Please design the link between gearbox and drive shaft for a track drive. The shaft has its own bearings, so the link must pass torque but no bending when the two axes are slightly out of line.

Zero is the shoulder of the gearbox output. From there:
- 0 to 36 mm: output spline.
- 38 to 58 mm: drive shaft spline.
- 58 to 71 mm: relief neck, 21 mm diameter.
- 71 mm: shoulder of the 25 mm journal.

Both splines are JIS D 2001, 25 x 18 x 1.25, with a tip diameter of 24.75 mm. A stationary bore of 66 mm surrounds this space; from 69 mm on it narrows to 52.

Torque is 77 N m continuous and 150 N m peak, in both directions, at 86 rpm. The space is dry and closed, and can be greased only at assembly. We build 400 drives a year.

A sleeve with one internal spline from end to end can float on both shafts and tilt a little on each. That does the job in one piece.

It is 70 mm long in a 71 mm space, so it has 0.5 mm at each end and the two shoulders keep it in place. It covers all 20 mm of the shaft's spline and 35.5 mm of the gearbox's.

The shorter spline governs. With 18 teeth touching over 1.1 mm of height, 150 N m gives about 31 MPa, or twice that if only half of them bear. For that sliding contact I choose 42CrMo4, phosphated black so that it holds the grease.

The outside is 32 mm, which leaves 3.4 mm of wall over the tooth roots. Torsion there is about 38 MPa. The blank is turned and drilled to 22.5 mm, then the spline is broached straight through, with 0.06 mm of play on each flank for the float.

CAD program (FreeCAD, mm):

```python
"""Coupling. z = 0 is its end at the gearbox, 0.5 mm from the output's shoulder, and z points to the drive shaft.
SHAFT_X and OUTPUT_X are measured from the vehicle's middle plane, which puts that shoulder at 214."""

import math
import FreeCAD as App
import Part
from FreeCAD import Vector

SHAFT_X = 252
SPLINE, SPLINE_L, SPLINE_PLAY, NECK = dict(module=1.25, teeth=18, angle=20, shift=0.8, tip=24.75, root=21.4), 20, 0.06, (21, 13)  # JIS D 2001, 25 x 18 x 1.25
COUPLING_D, COUPLING_BORE, COUPLING_ROOT, COUPLING_FLOAT, OUTPUT_X = 32, 22.5, 25.25, 0.5, 214  # the sleeve floats on both splines and takes up their misalignment


def toward(start, length, degrees):
    return start[0] + length * math.cos(math.radians(degrees)), start[1] + length * math.sin(math.radians(degrees))


def stepped(z, steps, edge=0.5, bore=False):
    """Points (r, z) along steps (diameter, length) that begin at z, with each outside edge chamfered."""
    points, way = [], -1 if bore else 1
    for k, (d, length) in enumerate(steps):
        r = d / 2
        free = [j not in range(len(steps)) or way * (d - steps[j][0]) > 2 * edge for j in (k - 1, k + 1)]
        points += [(r - way * edge, z), (r, z + edge)] if free[0] else [(r, z)]
        z += length
        points += [(r, z - edge), (r - way * edge, z)] if free[1] else [(r, z)]
    return points


def section(outside, inside):
    """The half section of a round piece, to be revolved about z."""
    points = [Vector(r, 0, z) for r, z in [*outside, *inside[::-1]]]
    return Part.Face(Part.makePolygon(points + points[:1]))


def spline_corners(inner, outer, play=0):
    """The teeth of a spline between two diameters; each involute flank is drawn as two chords"""
    angle, pitch_d = math.radians(SPLINE["angle"]), SPLINE["module"] * SPLINE["teeth"]
    involute = lambda a: math.tan(a) - a
    thickness = SPLINE["module"] * (math.pi / 2 + 2 * SPLINE["shift"] * math.tan(angle)) + 2 * play
    half = lambda d: math.degrees(thickness / pitch_d + involute(angle) - involute(math.acos(pitch_d * math.cos(angle) / d)))
    flank = [inner, (inner + outer) / 2, outer]
    return [toward((0, 0), d / 2, 360 * k / SPLINE["teeth"] + s * half(d)) for k in range(SPLINE["teeth"]) for s in (-1, 1) for d in flank[::-s]]


JOURNAL_X, COUPLING_X = SHAFT_X + SPLINE_L + NECK[1], OUTPUT_X + COUPLING_FLOAT
COUPLING_L = JOURNAL_X - COUPLING_FLOAT - COUPLING_X
COUPLING = stepped(0, [(COUPLING_D, COUPLING_L)]), stepped(0, [(COUPLING_BORE, COUPLING_L)], bore=True)
COUPLING_TEETH = spline_corners(COUPLING_BORE - 0.3, COUPLING_ROOT, SPLINE_PLAY)

sleeve = section(*COUPLING).revolve(Vector(0, 0, 0), Vector(0, 0, 1), 360)
corners = [Vector(x, y, 0) for x, y in COUPLING_TEETH]
teeth = Part.Face(Part.makePolygon(corners + corners[:1])).extrude(Vector(0, 0, COUPLING_L))

result = sleeve.cut(teeth)
Part.show(result)
```
